A puzzle cube has a six-armed hub at its middle. A hollow ball round the hub holds eight magnets that steady the corner blocks. This part is one half of that ball. Sizes are from the cube's middle.

- Hub arms stand at right angles, 5.6 mm in diameter at the middle and 5.0 mm at 12 mm out. They must stop the ball from turning.
- Eight disc magnets, 4 mm by 1 mm, lie square to the cube's diagonals with their outer faces at 11.8 mm. Each half holds four.
- Moving blocks come in to 12.3 mm, so everything stays inside that radius.
- The only loads are the magnets' own pull and light knocks.
- The halves are joined for good. One tool should serve both.
- 400,000 are needed a year.

One shape has to close on itself, so the parting plane runs through four of the arms. Each half has one full hole at its pole and four half-round notches in its rim, all 5.2 mm in diameter. The arms then key it against turning.

It is moulded in ABS, which welds well, as a shell of 12 mm outside radius with a 1 mm wall.

The magnet seats face along the diagonals, 55° from the mould's pull, and closed round pockets would be undercuts. Each seat is therefore a slot 4.2 mm wide, open toward the pole. Its floor is 10.8 mm from the middle, which puts the magnet's outer face at 11.8 mm. The inside is flattened behind each seat to keep 1 mm of wall.

The rims are welded ultrasonically on ridges 0.3 mm high. Each ridge covers only half of its stretch of rim, so the twin's ridges fill the other halves.

The model, in CadQuery:

```python
"""Carrier half."""

from math import radians, tan
import cadquery as cq

SIZE = 56
PLAY = 0.2  # between pieces that slide
WALL = 1
MAGNET_D = 4
MAGNET_T = 1
SEAT_D = MAGNET_D + PLAY  # with room for glue
RIDGE_H = 0.3
RIDGE_ANGLE = 70
RIDGE_ARC = 30
BALL, CORE_MAGNET_AT = 12, 10.8
ARM_D = 5
DIAGONAL = cq.Plane((0, 0, 0), (-1, -1, 2), (1, 1, 1))  # a corner lies between +x, +y and +z
QUARTERS = [90 * k for k in range(4)]


def ridge():
    """An energy director, from +x on."""
    middle = BALL - WALL / 2
    half_width = RIDGE_H / tan(radians((180 - RIDGE_ANGLE) / 2))
    return (
        cq.Workplane("XZ")
        .polyline([(middle - half_width, 0), (middle, -RIDGE_H), (middle + half_width, 0)])
        .close()
        .revolve(RIDGE_ARC, (0, 0, 0), (0, 1, 0))
    )


def carrier_room():
    room = cq.Workplane("XY").sphere(BALL - WALL)
    corner = cq.Workplane(DIAGONAL).workplane(offset=CORE_MAGNET_AT - WALL).circle(BALL).extrude(BALL)
    for angle in QUARTERS:
        room = room.cut(corner.rotate((0, 0, 0), (0, 0, 1), angle))
    return room


half = cq.Workplane("XY").sphere(BALL, angle1=0, angle2=90).cut(carrier_room())

# energy directors on half of each rim; the twin's fill the rest
for angle in QUARTERS:
    half = half.union(ridge().rotate((0, 0, 0), (0, 0, 1), angle + 45))

# a hole and four notches key it to the arms
half = half.cut(cq.Workplane("XY").circle((ARM_D + PLAY) / 2).extrude(SIZE))
for plane in ("YZ", "XZ"):
    half = half.cut(cq.Workplane(plane).circle((ARM_D + PLAY) / 2).extrude(SIZE, both=True))

# magnet seats, open toward the pole
seat = (
    cq.Workplane(DIAGONAL)
    .workplane(offset=CORE_MAGNET_AT)
    .center(SEAT_D, 0)
    .slot2D(3 * SEAT_D, SEAT_D)
    .extrude(2 * MAGNET_T)
)
for angle in QUARTERS:
    half = half.cut(seat.rotate((0, 0, 0), (0, 0, 1), angle))

result = half
```
